- Surrounds a turntable of radius 263, hides the edge of the mechanism below it, and seats a clear lid.
- Datum: table axis and table top, which the rim should meet flush; angles anticlockwise, 0° at the right.
- Lid: skirt at radius 267 to 270, with three tabs 16 mm wide and 3 mm deep at 57, 277 and 347°. Opening its door may push with 10 N.
- Deck below: radius 274.5, upper face 13.7 mm down, with 3.4 mm holes on radius 270.5 every 45°.
- Curved wall: radius 272 to 273.5, lowered from above with M3 fixings 5 mm above the rim at 80, 112.5, 150 and 195°.
- Chassis: underside 57 mm down, radius 274.5, but it runs on outward between 72 and 216°.
- Wiped with ethanol; 400 a year.

One ring has to close the gap round the table, hold the lid and wall, and screw to the deck. Injection moulding forms the lugs and bosses with it. I use ABS with 3.5 mm walls and 1 degree of draft (0.6 on the lugs, ribs and bosses), painted.

The bore has a radius of 264.5, which leaves 1.5 mm to the turning table. A skirt 57 mm high covers the deck and chassis edges. From 72 to 216 degrees it stops at the deck, because the chassis passes out there.

Eight bosses reach down to the deck and take tapping screws from below, so no screw shows. Boss walls and their ribs are about 1.8 mm, half the rim's thickness, to limit sink marks on the outside.

The lid's tabs drop into slots of 4.2 x 17 mm, which stop it turning with its door. The wall's lugs are forks, 4.4 mm apart and open at the top, so the wall comes down with its studs already fitted.

CAD program (CadQuery, mm):

```python
"""Bowl rim. The origin is on the table's axis, at the surface the product stands on; the table top is at z = 116."""

from math import cos, radians, sin, tan
import cadquery as cq

CHASSIS_Z, CHASSIS_T = 59, 6.35
CHASSIS_TOP = CHASSIS_Z + CHASSIS_T
RIM_Z = 116
MEDIUM = 1.52
WALL, DRAFT = 3.5, 0.6
CORNER_R, SHUT_OFF = WALL / 2, 3  # the mouldings' inside corners, and the lean of edges where cavity and core shut on each other
RIM_R, RIM_BORE, RIM_SKIRT = 279, 264.5, (216, 432)
BAY_R = 272
LUGS_AT = (112.5, 80, 150, 195)
LID_R = 270
LID_T = 3
TABS_AT = (57, 277, 347)
TAB_W = 16
STATIONS = 8
POST_H = 35
BOSS_R = 270.5
DECK_Z = CHASSIS_TOP + POST_H
DECK_T = 2
SIDES = (1, -1)


def polar(r, angle):
    return r * cos(radians(angle)), r * sin(radians(angle))


def cone(r, z0, z1, draft):
    """A drafted round of radius r at z0; it narrows upward by draft degrees."""
    top = r - (z1 - z0) * tan(radians(draft))
    return cq.Workplane(obj=cq.Solid.makeCone(r, top, z1 - z0, cq.Vector(0, 0, z0), cq.Vector(0, 0, 1)))


def sector(start, end, z0, z1, draft=0):
    corners = [(0, 0), *(polar(600, start + (end - start) * k / 3) for k in range(4))]
    return cq.Workplane("XY", origin=(0, 0, z0)).polyline(corners).close().extrude(z1 - z0, taper=draft)


def at_bosses(tool):
    solid = tool.val()
    return cq.Workplane("XY").polarArray(BOSS_R, 0, 360, STATIONS).eachpoint(lambda loc: solid.moved(loc))


def rim_room():
    """The inside, less the bosses for the deck."""
    deck_top = DECK_Z + DECK_T
    room = cone(RIM_R + 0.5 - WALL, CHASSIS_Z, RIM_Z - WALL, 1).faces(">Z").edges().fillet(CORNER_R)
    ribs = (
        cq.Workplane("XY", origin=(0, 0, deck_top))
        .polarArray(BOSS_R, 0, 360, STATIONS)
        .rect(7, 1.8, centered=(False, True))
        .extrude(RIM_Z - deck_top, taper=-DRAFT)
    )
    bosses = at_bosses(cone(3, deck_top, RIM_Z, -DRAFT))
    pilots = at_bosses(cone(1.2, deck_top, deck_top + 10.5, 0.5))
    return room.cut(ribs).cut(bosses).union(pilots)


result = (
    cone(RIM_R + 0.5, CHASSIS_Z, RIM_Z, 1)
    .cut(rim_room())
    .cut(cone(RIM_BORE, RIM_Z - WALL, RIM_Z, -1))
    # the skirt's gap behind the bay
    .cut(sector(RIM_SKIRT[1], RIM_SKIRT[0] + 360, CHASSIS_Z, DECK_Z, SHUT_OFF))
)

# slots for the lid's tabs
slot = (
    cq.Workplane("XY", origin=(0, 0, RIM_Z))
    .center(LID_R - LID_T / 2, 0)
    .rect(LID_T + 1.2, TAB_W + 1)
    .extrude(-WALL, taper=1)
)
for a in TABS_AT:
    result = result.cut(slot.rotate((0, 0, 0), (0, 0, 1), a))

# forked lugs for the bay wall
lug = (
    cq.Workplane("XY", origin=(0, 0, RIM_Z))
    .pushPoints([(BAY_R + MEDIUM + 1.75, s * 6.2) for s in SIDES])
    .rect(3.5, 8)
    .extrude(10, taper=DRAFT)
)
for a in LUGS_AT:
    result = result.union(lug.rotate((0, 0, 0), (0, 0, 1), a))
```
